Stones can fall on the operator's cabin of a tunnel rig, and its roof must stop them. As a static test it carries 10 kN on a patch 100 mm across, anywhere. The roof is welded to the upper edges of four 6 mm wall bands, 1,988 mm above the cabin's underside. Their outer faces lie at x = 0 in front, x = −1,806 behind and y = ±950. Lamps on the front band stand 70 mm forward and need shelter from stones. The cabin may be 2,050 mm high at most. Twelve roofs a year are needed.

With only 62 mm of height, a flat plate is simpler than a ribbed roof and has no pockets that hold water and stones.

The worst place for the test load is the middle of a span of about 1.8 m. For a flat plate held at its edges, 10 kN on a 100 mm patch gives about 150 MPa at 12 mm thickness. S355 carries that more than twice over. A real stone strikes rather than presses, so a drop test remains to be done. The plate weighs about 350 kg, which the cabin's lift must carry.

It measures 1,940 × 1,920 mm. In front it reaches 110 mm past the wall band, over the lamps and 40 mm beyond. At the sides it stands out 10 mm, which gives the weld a ledge.

The corners are rounded to 30 mm and the edges broken by 0.3 mm, for heads, hands and paint.

The part in FreeCAD (millimetres):

```python
"""Cabin roof. The origin is the middle of the plate, which lies at x = -860 on the cabin and 1994 above its underside; x points forward."""

import FreeCAD as App
import Part
from FreeCAD import Vector

EDGE_BREAK = 0.3  # on the cut edges of the plate
CABIN_LENGTH = 1800
CABIN_HALF = 950
ROOF_T = 12


def block(x0, x1, y0, y1, z0, z1, r=0):
    box = Part.makeBox(x1 - x0, y1 - y0, z1 - z0, Vector(x0, y0, z0))
    if r:
        middle = (z0 + z1) / 2
        corners = [e for e in box.Edges if abs(e.CenterOfMass.z - middle) < 0.001]
        box = box.makeFillet(r, corners)
    return box


def break_edges(sheet, t):
    """Chamfers the cut edges on both faces of a sheet. It is done with a flap disc, before painting."""
    skin = [e for e in sheet.Edges if abs(abs(e.CenterOfMass.z) - t / 2) < 0.001]
    return sheet.makeChamfer(EDGE_BREAK, skin)


dressed = True

part = block(-CABIN_LENGTH / 2 - 70, CABIN_LENGTH / 2 + 70, -CABIN_HALF - 10, CABIN_HALF + 10, -ROOF_T / 2, ROOF_T / 2, 30)
if dressed:
    part = break_edges(part, ROOF_T)

result = part
Part.show(result)
```
